An earthed steel rail, 22 mm wide and 24 deep, has to carry a live neutral bar beside it, insulated by 12.7 mm through air and 25.4 over surfaces. The datum is the middle line of the rail's face, level with the bar's middle; x runs outward. The bar is 10 wide, 25 deep and 186 long, centred at x = 15.9 with its back 8.5 mm in front of the rail, and takes a 4.2 mm screw at a height of 47.6. A strap 38 x 3 mm crosses behind it, centred at 10.5, with a lug on it at x = -25.6. The rail offers 10-32 screw holes at ±60 and a bonding point at 80, and at -100 a box stud whose nut needs a 21 mm socket. Below -72 a bead 0.8 mm high runs down the middle of its face. From 96.7 upward the mains base stands on the rail, up to 22 mm high, its lower side drafted 0.6° away. Screwdrivers press on the bar from the front. The panel's front ends at x = 24. Yearly need: 20,000.

One moulding has to grip the rail, carry the bar and lengthen every path to earth. PC V0 insulates and can be moulded without slides.

A saddle with a 22.4 mm channel straddles the rail and takes two screws. Two posts carry the bar, and a small rest behind its upper end takes the screwdriver's push. The posts are cored from behind, but 2.5 mm of plastic stays under each pilot hole, between the live screw and the rail.

A shield 2.7 mm thick stands 1.5 mm from the bar, between it and the earthed screws. End walls close both ends. The shield curves round the stud to leave 21 mm for the socket, which brings it almost against the bar's lower corner. A rib 4 mm high on the lower end wall lengthens the surface path there.

The rim of a cup bears the strap under the lug, and a 14 x 3 mm key locates it. A window 11 x 20 mm gives access to the bonding point.

The model, in CadQuery:

```python
"""Right neutral support. A saddle on the rail that carries a neutral bar on two posts and a rest, clear of the walls round it.
Origin: level with the middle of the bar, on the middle line of the rail's face.
Drawn lying on its back: X outward, Y toward the top of the panel, Z toward the front."""

import cadquery as cq
from math import radians, tan

INCH = 25.4
UNF10_CLEAR = 5.3
TAPPING_PILOT = 3.5
SIDES = (-1, 1)
MOUNT_WIDTH, MOUNT_HEIGHT, MOUNT_HOLE = 265.2, 685.8, 12.5
RAIL_LENGTH, RAIL_WIDTH, RAIL_DEPTH = 712, 22, 24
RAIL_X, RAIL_MID = MOUNT_WIDTH / 2, RAIL_LENGTH / 2
WALL, FLOOR, RIB = 2.5, 3, 1.9
ROOT_RADIUS, INSIDE_RADIUS = 0.6, 1
DRAFT, DEEP_DRAFT = 0.6, 1
SEAM = 0.2
AIR_GAP = 1.5  # breaks a creepage path; UL 67 counts gaps up to 0.33 as closed
RAIL_FLANK = RAIL_WIDTH / 2 + SEAM
FIN_CORNER = 5
NEUTRAL_X, NEUTRAL_LEVEL, NEUTRAL_BACK = 148.5, 116, 32.5
NEUTRAL_WIDTH = 10
GROUP_PITCH = 31.75
POST_Y = 1.5 * GROUP_PITCH
STRAP_WIDTH, STRAP_T = 38, 3
STRAP_OFFSET = 10.5
SUPPORT_LENGTH, SUPPORT_Y, SUPPORT_OUT, SUPPORT_DROP = 194, -1, 152, 22
SUPPORT_END_T, SUPPORT_END_OUT = 2, 150
SUPPORT_TOP_WALL, SUPPORT_BOTTOM_WALL = 42, 63
SHIELD_T, SHIELD_HEIGHTS = 2.7, (48, 36)
STUD_ROOM, SOCKET_ROOM, NICHE_T = 28, 21, 2.1  # for flange nuts of 1/4 to 3/8 inch
STUD_LEVEL = RAIL_MID - MOUNT_HEIGHT / 2 + (MOUNT_HOLE - INCH / 4) / 2  # the thinnest stud, with the rail hanging on it
CREEP_RIB_X, CREEP_RIB_T, CREEP_RIB_HEIGHT = 146, 1.2, 4
LUG_SEAT_IN, LUG_SEAT_WIDTH, LUG_SEAT_T = 92.5, 36, 2.2
REST_Y, REST_LENGTH = 75, 8
POST_D, POST_TOP_D = 12.4, 8.4
POST_CORE, POST_CORE_TOP, POST_CORE_DRAFT = 7, -7, 3
KEY_X, KEY_Y, KEY_TOP = 133.5, 2, 11
KEY_LENGTH, KEY_WIDTH = 14, 3
SUPPORT_SCREW_Y = 60
BONDING_Y, BONDING_WINDOW = 80, (11, 20, 2)  # width, length, corner


def lean(height, draft=DRAFT):
    """How far a drafted face moves over that height."""
    return height * tan(radians(draft))


def lengthwise(points, y0, y1):
    """Extrudes a section (x, z) from y0 to y1."""
    return cq.Workplane("XZ", origin=(0, y1, 0)).polyline(points).close().extrude(y1 - y0)


def crosswise(points, x0, x1):
    """Extrudes a section (y, z) from x0 to x1."""
    return cq.Workplane("YZ", origin=(x0, 0, 0)).polyline(points).close().extrude(x1 - x0)


def wedge(x0, x1, y0, y1, root, tip, draft=DRAFT):
    """A drafted block that stands on a rectangle at the height root and ends at tip."""
    width, length, height = x1 - x0, y1 - y0, abs(tip - root)
    step = lean(height, draft)
    plane = cq.Plane(
        origin=((x0 + x1) / 2, (y0 + y1) / 2, (root + tip) / 2),
        xDir=(1, 0, 0),
        normal=(0, -1 if tip > root else 1, 0),
    )
    return cq.Workplane(plane).wedge(width, height, length, step, step, width - step, length - step)


def fin(x0, x1, y0, y1, root, tip):
    """A tall barrier along Y, with its front corners rounded."""
    return wedge(x0, x1, y0, y1, root, tip, DEEP_DRAFT).edges("|X and >Z").fillet(FIN_CORNER)


def cones(places, diameter, top_diameter, bottom, top):
    """Upright cones between two heights."""
    cone = cq.Solid.makeCone(diameter / 2, top_diameter / 2, top - bottom)
    return (
        cq.Workplane("XY", origin=(0, 0, bottom))
        .pushPoints(places)
        .eachpoint(lambda place: cone.moved(place), True)
    )


def cored_holes(places, diameter, floor, mouth):
    """Moulded holes, which widen from the diameter at their floor."""
    return cones(places, diameter, diameter + 2 * lean(mouth - floor), floor, mouth)


def is_upright(edge):
    return abs(edge.tangentAt(0.5).z) > 0.99


def inside_corners(body, chosen):
    """Those of the chosen edges at which two faces meet in a sharp inside corner."""
    solid = body.solids().val()
    corners = []
    for edge in solid.Edges():
        if not chosen(edge):
            continue
        middle = edge.positionAt(0.5)
        faces = edge.ancestors(solid, "Face").Faces()
        first, second = faces[0].normalAt(middle), faces[-1].normalAt(middle)
        # In front of one face and behind the other there is material only at an inside corner
        if first.dot(second) < 0.7 and solid.isInside(middle + (first - second) * 0.01):
            corners.append(edge)
    return body.newObject(corners)


POSTS = [(NEUTRAL_X - RAIL_X, s * POST_Y) for s in SIDES]


def support_end(side, height):
    """Where an end of a neutral support lies at that height: its end walls lean outward."""
    return SUPPORT_Y + side * (SUPPORT_LENGTH / 2 + lean(SUPPORT_DROP + height, DEEP_DRAFT))


def support_length(x0, x1):
    """The room between the outer faces of the end walls, from x0 to x1."""
    back, front = -SUPPORT_DROP, SUPPORT_BOTTOM_WALL
    return crosswise([(support_end(s, z), z) for s, z in ((-1, back), (-1, front), (1, front), (1, back))], x0, x1)


def creepage_rib():
    """The corner of the bar may touch the shield where it curves round the stud. A rib under the lower end wall
    keeps over 25.4 of creepage from there to rail and nut (UL 67)"""
    x, back, front = CREEP_RIB_X - RAIL_X, -SUPPORT_DROP, SUPPORT_BOTTOM_WALL
    back_half, front_half = CREEP_RIB_T / 2, CREEP_RIB_T / 2 + lean(front - back)
    blade = lengthwise(
        [(x - back_half, back), (x - front_half, front), (x + front_half, front), (x + back_half, back)],
        -SUPPORT_LENGTH, 0,
    )
    reach = [
        (support_end(-1, z) - proud, z)
        for proud, z in ((0, back), (0, front), (CREEP_RIB_HEIGHT, front), (CREEP_RIB_HEIGHT, back))
    ]
    return blade.intersect(crosswise(reach, x - WALL, x + WALL))


bar, out, wall_out, key = (x - RAIL_X for x in (NEUTRAL_X, SUPPORT_OUT, SUPPORT_END_OUT, KEY_X))
slant, ledge, seat = lean(SUPPORT_DROP), WALL - SUPPORT_DROP, NEUTRAL_BACK - RAIL_DEPTH
flank, shield = RAIL_FLANK + WALL, bar - NEUTRAL_WIDTH / 2 - AIR_GAP
cup_in, stud = LUG_SEAT_IN - RAIL_X, [(0, STUD_LEVEL - NEUTRAL_LEVEL)]
cup_low, cup_high = (STRAP_OFFSET + s * LUG_SEAT_WIDTH / 2 for s in SIDES)

# Saddle, and the ledge behind the bar
support = (
    lengthwise(
        [(-flank - slant, -SUPPORT_DROP), (out, -SUPPORT_DROP), (out, ledge), (flank + slant, ledge), (flank, WALL), (-flank, WALL)],
        -SUPPORT_LENGTH, SUPPORT_LENGTH,
    )
    .edges("|Y and >Z").fillet(WALL)
    .edges(cq.selectors.NearestToPointSelector((flank + slant, 0, ledge))).fillet(INSIDE_RADIUS)
)

# End walls
for s, height, wall_in in ((1, SUPPORT_TOP_WALL, WALL - RAIL_FLANK), (-1, SUPPORT_BOTTOM_WALL, shield - SHIELD_T)):
    wall = lengthwise(
        [(wall_in, ledge), (out, ledge), (wall_out, height), (wall_in + lean(height - WALL, DEEP_DRAFT), height), (wall_in, WALL)],
        -SUPPORT_LENGTH, SUPPORT_LENGTH,
    )
    thickness = [
        (support_end(s, z) - s * inset, z)
        for inset, z in ((0, ledge), (0, height), (SUPPORT_END_T, height), (SUPPORT_END_T, ledge))
    ]
    support = support.union(wall.intersect(crosswise(thickness, -out, out)))

# Below and above the strap a shield stops the wire ends and parts the bar from the earthed screws.
for s, height in zip(SIDES, SHIELD_HEIGHTS):
    ends = sorted((STRAP_OFFSET + s * (STRAP_WIDTH / 2 + WALL), s * SUPPORT_LENGTH))
    support = support.union(fin(shield - SHIELD_T, shield, *ends, WALL, height))

# The lower shield curves round the nut on the box's stud
niche_d = SOCKET_ROOM + 2 * NICHE_T
niche = cones(stud, niche_d, niche_d - 2 * lean(SHIELD_HEIGHTS[0]), 0, SHIELD_HEIGHTS[0])
support = support.union(niche.intersect(support_length(shield - SHIELD_T / 2, out)))
support = support.intersect(support_length(-out, out))
support = support.union(creepage_rib())
support = inside_corners(support, lambda edge: is_upright(edge) and edge.positionAt(0.5).z > WALL).fillet(INSIDE_RADIUS)
support = inside_corners(support, lambda edge: edge.positionAt(0.5).z < FLOOR).fillet(ROOT_RADIUS)

support = support.union(cones(POSTS, POST_D, POST_TOP_D, -SUPPORT_DROP, seat))
support = inside_corners(support, lambda edge: abs(abs(edge.positionAt(0.5).y) - POST_Y) < POST_D).fillet(ROOT_RADIUS)

# The rim of a cup bears the neutral strap, under the lug and across the saddle
pocket = (
    wedge(cup_in + LUG_SEAT_T, out, cup_low + LUG_SEAT_T, cup_high - LUG_SEAT_T, seat - STRAP_T, ledge)
    .edges("not #Z").fillet(INSIDE_RADIUS)
    .edges("<Z").fillet(ROOT_RADIUS)
)
cup = wedge(cup_in, key + KEY_LENGTH / 2, cup_low, cup_high, -SUPPORT_DROP, seat - STRAP_T).cut(pocket)
support = support.union(cup)

# The channel for the rail; at the lower end saddle and walls leave room for the stud's nut and its socket
channel = (
    lengthwise(
        [(-RAIL_FLANK - slant, -SUPPORT_DROP), (-RAIL_FLANK, 0), (RAIL_FLANK, 0), (RAIL_FLANK + slant, -SUPPORT_DROP)],
        -SUPPORT_LENGTH, SUPPORT_LENGTH,
    )
    .edges("|Y and >Z").fillet(INSIDE_RADIUS)
)
support = (
    support.cut(channel)
    .cut(wedge(-out, shield - SHIELD_T - INSIDE_RADIUS, -SUPPORT_LENGTH, STUD_ROOM - SUPPORT_LENGTH / 2, WALL, -SUPPORT_DROP))
    .cut(cored_holes(stud, SOCKET_ROOM, -WALL, SUPPORT_BOTTOM_WALL))
)

# The posts are cored from behind; a floor under each pilot hole parts the live screw from the rail
post_cores = (
    cq.Workplane("XY", origin=(0, 0, -SUPPORT_DROP))
    .pushPoints([(x - POST_CORE / 2, y) for x, y in POSTS])
    .slot2D(2 * POST_CORE, POST_CORE)
    .extrude(SUPPORT_DROP + POST_CORE_TOP, taper=POST_CORE_DRAFT)
    .edges(">Z").fillet(INSIDE_RADIUS)
)
support = support.cut(post_cores).cut(cored_holes(POSTS, TAPPING_PILOT, POST_CORE_TOP + WALL, seat))
screw_holes = (
    cq.Workplane("XY")
    .pushPoints([(0, s * SUPPORT_SCREW_Y) for s in SIDES])
    .circle(UNF10_CLEAR / 2)
    .extrude(WALL)
)
support = support.cut(screw_holes)

# At a service entrance the strap of a bonding kit reaches the rail through a window
window_width, window_length, window_corner = BONDING_WINDOW
window = (
    cq.Workplane("XY", origin=(0, BONDING_Y, 0))
    .rect(window_width, window_length)
    .extrude(WALL)
    .edges("|Z").fillet(window_corner)
)
support = support.cut(window)

# A key locates the neutral strap.
support = support.union(
    wedge(key - KEY_LENGTH / 2, key + KEY_LENGTH / 2, KEY_Y - KEY_WIDTH / 2, KEY_Y + KEY_WIDTH / 2, WALL, KEY_TOP)
)

# A rest behind the bar's upper end takes the push of a screwdriver
support = support.union(
    wedge(shield + AIR_GAP, shield + AIR_GAP + RIB, REST_Y - REST_LENGTH / 2, REST_Y + REST_LENGTH / 2, 0, seat)
)
support = inside_corners(support, lambda edge: edge.positionAt(0.5).z < SUPPORT_TOP_WALL).fillet(ROOT_RADIUS)

result = support
```
